- Curved rail under the nose of a slope mower. It carries a row of eleven rubber flaps that close the gap below the body.
- Datum: the underside of a horizontal steel plate, 3 mm thick, whose front edge is an arc of 700 mm radius. The rail hangs from this plate, flush with the arc.
- The flaps are 60 mm wide and lie on the rail's outer face. Each has one M6 screw, 21 mm below the datum; the screws are 5.2° apart, symmetrical about the middle.
- Nuts go on from behind.
- Load: 200 N at any screw when brush catches a flap.
- Room: the raised cutting deck comes to 90 mm below the datum, so stay within 70 mm.
- Outdoors, with stones and wet grass; 300 a year.

A strip that is cut flat with its holes and then rolled suits 300 a year, and needs no tool of its own. I use 4 mm S235, which rolls and welds easily. Its outer face follows the 700 mm arc, so it can be welded along the plate's edge.

The row of screws spans 26° to each side of the middle. Half a flap adds about 2.5°, so the rail runs to 29° and backs the outermost flaps fully.

It is 39 mm high. That leaves 18 mm of steel below the screws' centres and stays well clear of the raised deck.

A 200 N pull at a screw, 21 mm below the weld, gives 4.2 N m. Spread over one flap's pitch of 63 mm, that is about 25 MPa in the 4 mm plate. The holes are 6.6 mm, plain clearance for M6.

The model, in OpenSCAD:

```openscad
/* Guard bow. The origin lies on the axis of the 700 mm arc, at ground level; z is up and the mower's front is toward -y. The plate's underside, the datum, is at z = 292. */

$fn = 96;

CLEAR_6 = 6.6;  // clearance hole
TUBE = 40;
RAIL_Z = 315;
BOW_R = 700;
BOW_T = 4;
BOW_LOW = 253;
BOW_HALF = 29;
FLAP_STEP = 5.2;
FLAP_SCREW_Z = 271;
FLAP_ANGLES = [for (k = [-5:5]) FLAP_STEP * k];
CRESCENT_T = 3;  // the plate that carries the bow
CRESCENT_Z = RAIL_Z - TUBE / 2 - CRESCENT_T;

module bow_band(r, t, half, height) {
    rotate([0, 0, -90 - half])
        rotate_extrude(angle = 2 * half, $fn = 1440)
            translate([r, 0])
                square([t, height]);
}

// A place on the bow, with its z pointing outward.
module on_bow(angle, r = BOW_R, z = FLAP_SCREW_Z) {
    rotate([0, 0, angle - 90])
        translate([r, 0, z])
            rotate([0, 90, 0])
                children();
}

module bow() {
    difference() {
        translate([0, 0, BOW_LOW])
            bow_band(BOW_R - BOW_T, BOW_T, BOW_HALF, CRESCENT_Z - BOW_LOW);
        for (a = FLAP_ANGLES)
            on_bow(a)
                cylinder(d = CLEAR_6, h = 3 * BOW_T, center = true);
    }
}

bow();
```
